A robot's hexagonal head needs the skin for its front, front right and rear right faces. Inside it, a floor pan and a top pan have flanges 301.6 mm from the head's upright axis, and their outer faces are 340 mm apart. On each face the floor takes 4 mm rivets and the top M4 screws, 17 mm from the edge and 125 mm either side of the face's middle. A 90 g radio receiver hangs inside the rear right face on four M5 screws, 70 × 40 mm apart, centred 85 mm rearward of the face's middle and 62 mm up. The other three faces are a separate skin. On the top pan stand a stem with two large plastic leaves and a plush toy, about 0.8 kg together. Spectators see it close up, in sun and salt spray. One a year.

The skin carries only itself, the receiver and its share of the top, which weighs under 2.5 kg with leaves and toy, and the pans hold its shape, so 1.5 mm aluminium 5052 is enough. It keeps weight down high on the machine and stands salt.

Three faces in one sheet need only two bends of 60 degrees, and leave no joint at the two corners between them. The piece stays open like a tray, so it comes off the press brake easily and can be slid onto the pans from the side.

With 1.5 mm of sheet on the pans' flanges, the outside lies 303.1 mm from the axis, which makes each face 350 mm wide. The height is 340 mm, flush with both pans. The lower holes are 4.2 mm for rivets. The upper ones are 4.5 mm for screws, so the top can come off to reach the receiver. The large blank has its edges brushed before bending, and the piece is powder-coated white.

CAD program (OpenSCAD, mm):

```openscad
// Head wall right.

$fn = 96;

SIDES = [-1, 1];  // right, left
HEAD_SIDE = 350;
HEAD_HIGH = 340;
HEAD_T = 1.5;
HEAD_FLAT = HEAD_SIDE * cos(30);
HEAD_RIVET_ALONG = 125;
HEAD_RIVET_IN = 17;
RECEIVER_AT = [-85, 62];
RECEIVER_SCREWS = [70, 40];
HEAD_FACES = [0, -60, -120];  // the directions of this wall's three faces

t = HEAD_T;
half = HEAD_SIDE / 2 - 2 * t * tan(30);
flange_length = 2 * half + t * tan(30);

// A point of the bend on side s, at this radius and angle, or further along its tangent.
function bent(s, r, angle, along = 0) = [
    r * cos(angle) - along * sin(angle) - 2 * t,
    s * (half + r * sin(angle) + along * cos(angle))
];

// One skin of the sheet, from flange end to flange end.
function skin(r) = [
    bent(-1, r, 60, flange_length),
    for (angle = [60:-5:0]) bent(-1, r, angle),
    for (angle = [0:5:60]) bent(1, r, angle),
    bent(1, r, 60, flange_length)
];

function reversed(points) = [for (i = [len(points) - 1:-1:0]) points[i]];

// Places children on a face of the head: x along it, y up, z outward.
module on_face(angle) {
    rotate([0, 0, angle])
        translate([HEAD_FLAT, 0, 0])
            rotate([90, 0, 90])
                children();
}

// A hole from the face inward.
module pierce(d, depth) {
    translate([0, 0, -depth - 0.5])
        cylinder(d = d, h = depth + 1);
}

module head_rivets(z, d) {
    for (face = HEAD_FACES, s = SIDES)
        on_face(face)
            translate([s * HEAD_RIVET_ALONG, z, 0])
                pierce(d, t);
}

module receiver_screws() {
    on_face(HEAD_FACES[2])
        translate(RECEIVER_AT)
            for (x = SIDES, y = SIDES)
                translate([x * RECEIVER_SCREWS[0] / 2, y * RECEIVER_SCREWS[1] / 2, 0])
                    pierce(5.5, t);
}

difference() {
    linear_extrude(HEAD_HIGH)
        rotate(HEAD_FACES[1])
            translate([HEAD_FLAT, 0])
                polygon(concat(skin(2 * t), reversed(skin(t))));
    head_rivets(HEAD_RIVET_IN, 4.2);
    head_rivets(HEAD_HIGH - HEAD_RIVET_IN, 4.5);  // the top is screwed on, to reach the receiver
    receiver_screws();
}
```
